We need the window over the LEDs in a toy drone's nose. It should read as two headlamps joined by a light strip.

Measure from the centre plane, the hull's flat joint plane and the line through two pegs. The pegs are 1.4 mm thick and 1.6 mm high, and stand on the joint 16 mm either side of centre.

- Hull outline at the joint, half width / distance ahead of the pegs: 0/8.7, 12/7.4, 19.4/4.4, 24.2/-2.1 mm. Five millimetres up it lies 0.5 to 1.5 mm further in.
- Opening in the upper shell: 2.9 mm high out to 12 mm from centre, rising straight to 5.4 mm at 23.5 mm. At the joint it ends 2.0 mm behind the pegs, on edges that lean 3° forward.
- LED board: 0.6 mm behind the pegs, 13.5 mm to each side.

The upper shell closes last, from above. Outdoor use with knocks; 200,000 a year.

The window must pass light, survive knocks and fill a curved opening without screws. PC is clear and tough, and injection moulding in a polished tool gives both the curve and the surface.

The outside follows the hull, 0.1 mm proud. Beyond 12 mm from centre it stands 0.5 mm proud, which sets off the two headlamps from the strip. Top and end edges keep 0.1 mm from the opening, and the ends take its 3° lean.

Two feet, 1.1 mm thick, reach back from the wall. Their 1.6 mm holes drop over the 1.4 mm pegs, which fix the lens sideways and fore and aft. The shell's edge above then traps it, so no glue touches a lit surface. The feet lie outside the LED board's ends. The inside is one open hollow, so the part leaves the tool straight down.

The part in CadQuery (millimetres):

```python
"""Nose lens. The nose points to -y; the hull's joint, here called the seam, lies at z = 35, and the line through the pegs at y = -57.6."""

import math
import cadquery as cq

SHUT_OFF = 3  # lean of a window's edge, where steel shuts on steel
PLAY = 0.1
BOSS_R = 1.7
SEAM_Z = 35
TAIL_Y = 57
HULL_PLAN = [(16.3, TAIL_Y, 0.6, 0.2), (16.9, 42, 0.6, 0.4), (17.4, 22, 0.7, 0.8), (18.4, 2, 0.9, 1.6), (21.3, -18, 1.5, 2.8), (24.8, -35, 1, 2.6),
             (25.5, -46, 1.3, 2.2), (24.2, -55.5, 3.5, 1.6), (19.4, -62, 6, 2.6), (12, -65, 4, 2.8), (0, -66.3, 2, 2.8)]
FLANK = [(SEAM_Z, 0), (40, 0.25), (48, 1.1)]  # height, share of the lean
LIGHT_END_Y, LIGHT_TOP, LAMP_X, LAMP_TOP = -55.5, 37.9, 12, (23.5, 40.4)
LIGHT_PEGS, PEG_R, LIGHT_FOOT = [(-16, -57.6), (16, -57.6)], 0.8, 1.1


def oval(a, b, r, height):
    """A slot from a to b, standing on the seam."""
    return (
        cq.Workplane("XY", origin=((a[0] + b[0]) / 2, (a[1] + b[1]) / 2, SEAM_Z))
        .slot2D(math.dist(a, b) + 2 * r, 2 * r, math.degrees(math.atan2(b[1] - a[1], b[0] - a[0])))
        .extrude(height)
    )


def hull_outline(z, inward=0.0, flank=0.0):
    """The hull's plan at height z, moved inward, and further by a share of the flank's lean."""
    ring = [*HULL_PLAN, *((-x, *rest) for x, *rest in HULL_PLAN[-2::-1])]
    points = []
    for k, (x, y, above, _) in enumerate(ring):
        a, b = ring[max(k - 1, 0)], ring[min(k + 1, len(ring) - 1)]
        by = inward + flank * above
        normal = cq.Vector(b[1] - a[1], a[0] - b[0], 0).normalized()
        points.append(cq.Vector(x + normal.x * by, y - by if y == TAIL_Y else y + normal.y * by, z))
    steps = [0, *(math.dist(a[:2], b[:2]) for a, b in zip(ring, ring[1:]))]
    side = cq.Edge.makeSpline(points, parameters=[sum(steps[:k + 1]) for k in range(len(steps))])
    return cq.Wire.assembleEdges([side, cq.Edge.makeLine(points[-1], points[0])])


def flank_body(inward):
    """The upper shell's sides."""
    return cq.Workplane(obj=cq.Solid.makeLoft([hull_outline(z, inward, flank=share) for z, share in FLANK]))


def light_window(gap=0.0):
    """Where the nose lens takes the place of the upper shell."""
    end_y = LIGHT_END_Y - gap
    half = [(LAMP_X, LIGHT_TOP - gap), (LAMP_TOP[0], LAMP_TOP[1] - gap), (30, LAMP_TOP[1] - gap), (30, SEAM_Z - 2)]
    window = (
        cq.Workplane("XZ", origin=(0, 0, 0))
        .workplane(offset=-end_y)
        .polyline([*half, *((-x, z) for x, z in half[::-1])])
        .close()
        .extrude(72 + end_y)
    )
    lean = 10 * math.tan(math.radians(SHUT_OFF))
    behind = (
        cq.Workplane("YZ")
        .polyline([(0, SEAM_Z - 2), (end_y, SEAM_Z - 2), (end_y - lean, SEAM_Z + 8), (0, SEAM_Z + 8)])
        .close()
        .extrude(40, both=True)
    )
    return window.cut(behind)


# the two lamps stand proud
lamps = flank_body(-0.5).intersect(
    cq.Workplane("XY", origin=(0, 0, 30))
    .pushPoints([(LAMP_X + 10, -61), (-LAMP_X - 10, -61)])
    .rect(20, 22)
    .extrude(15)
)
room = cq.Workplane(obj=cq.Solid.makeLoft([hull_outline(z, inward, flank=0.3) for z, inward in ((SEAM_Z - 1, 1.3), (42, 1.1))]))

lens = flank_body(-0.1).union(lamps).intersect(light_window(PLAY)).cut(room)
for x, y in LIGHT_PEGS:
    lens = lens.union(oval((x, y), (x * 1.06, y - 2.4), BOSS_R + 0.1, LIGHT_FOOT))
pegs = cq.Workplane("XY", origin=(0, 0, SEAM_Z)).pushPoints(LIGHT_PEGS).circle(PEG_R).extrude(LIGHT_FOOT)

result = lens.cut(pegs)
```
